A cable conduit, 34 thick, hangs in a loop beside a robot's turning column. When the arm dips, the loop could drop into the gap between the column and the fixed base and be caught. Please design a guard that turns with the column and keeps it out.

Datum: floor on the turning axis, y toward the conduit, x to the rear. The column's platform is a disc of 246 radius, from z 335 to 388. It offers a flat pad at y 252 with two M6 threads at z 361, at x −24 and 56. The gap lies below z 335. A steel post on the base rises to z 277 at radii from 242 to 299, and the guard sweeps over it.

The only load is the conduit leaning and rubbing. 200 a year, indoors, painted machine.

A leaning conduit needs a smooth face, hardly any strength, so one piece of 2 mm DC01 is enough, laser-cut and bent.

The main plate is 180 wide. It starts at z 284, which covers 51 below the platform and still passes 7 above the post. Two wings fold back by 40° to follow the round platform, so the conduit slides off them and doesn't hook on an edge. Their legs are 85 at the rear and 48 at the front.

At the top a leg of 55 folds back by 90°, over the platform's rim. Without it the conduit would rub on the plate's bare upper edge.

All bends have an inner radius of 3. The wings stop 4 short of the top bend, and the top leg is 4 narrower at each end, so the folds don't tear at the corners. Two holes of 6.6 take the screws. The blank is tumbled, because its edges touch the conduit.

The part in CadQuery (millimetres):

```python
"""Conduit guard."""

import math
import cadquery as cq

J1_FACE = 222  # height of the base's face under the column's reducer
CLEAR = {3: 3.4, 4: 4.5, 5: 5.5, 6: 6.6, 8: 9, 10: 11, 12: 13.5, 16: 17.5}
R320_FLANGE = (78, 113)
GUARD_Y, GUARD_X, GUARD_Z, GUARD_T, GUARD_WINGS, GUARD_FOLD, GUARD_TOP = -252, (-106, 74), (284, 402), 2, (85, 48), 40, 55

TURRET_FOOT = J1_FACE + R320_FLANGE[1]
GUARD_FACE = (sum(GUARD_X) / 2, GUARD_Y, TURRET_FOOT + 26)
GUARD_SPOTS = [(-40, 0), (40, 0)]

GUARD_HALF, GUARD_BEND, GUARD_RELIEF = (GUARD_X[1] - GUARD_X[0]) / 2, 3, 4
GUARD_LOW, GUARD_HIGH = (z - GUARD_FACE[2] for z in GUARD_Z)


def fold(hinge, width, angle, leg):
    """A bend and its leg. The plane's x is the way that the sheet runs, and it folds toward -y."""
    inner, outer = GUARD_BEND, GUARD_BEND + GUARD_T
    a = math.radians(angle)

    def on_bend(r, turn):
        return r * math.sin(turn), r * math.cos(turn) - GUARD_BEND

    run = (leg * math.cos(a), -leg * math.sin(a))
    across = (-GUARD_T * math.sin(a), -GUARD_T * math.cos(a))
    return (
        cq.Workplane(hinge)
        .moveTo(0, GUARD_T)
        .threePointArc(on_bend(outer, a / 2), on_bend(outer, a))
        .line(*run)
        .line(*across)
        .lineTo(*on_bend(inner, a))
        .threePointArc(on_bend(inner, a / 2), (0, 0))
        .close()
        .extrude(width)
    )


def make_conduit_guard():
    """Keeps the hanging conduit out of the gap under the turning column.

    The origin lies on the pad, midway between the screws: x to the front, y up, z toward the conduit.
    GUARD_X and GUARD_Y are counted from the turning axis, x to the front and y away from the conduit.
    """
    wing_top = GUARD_HIGH - GUARD_RELIEF
    wing_width = wing_top - GUARD_LOW
    guard = (
        cq.Workplane("XY")
        .center(0, (GUARD_LOW + GUARD_HIGH) / 2)
        .rect(2 * GUARD_HALF, GUARD_HIGH - GUARD_LOW)
        .extrude(GUARD_T)
    )
    holes = cq.Workplane("XY").pushPoints(GUARD_SPOTS).circle(CLEAR[6] / 2).extrude(GUARD_T)
    rear = cq.Plane((-GUARD_HALF, GUARD_LOW, 0), (-1, 0, 0), (0, 1, 0))
    front = cq.Plane((GUARD_HALF, wing_top, 0), (1, 0, 0), (0, -1, 0))
    top = cq.Plane((GUARD_RELIEF - GUARD_HALF, GUARD_HIGH, 0), (0, 1, 0), (1, 0, 0))
    return (
        guard.cut(holes)
        .union(fold(rear, wing_width, GUARD_FOLD, GUARD_WINGS[0]))
        .union(fold(front, wing_width, GUARD_FOLD, GUARD_WINGS[1]))
        .union(fold(top, 2 * (GUARD_HALF - GUARD_RELIEF), 90, GUARD_TOP))
    )


result = make_conduit_guard()
```
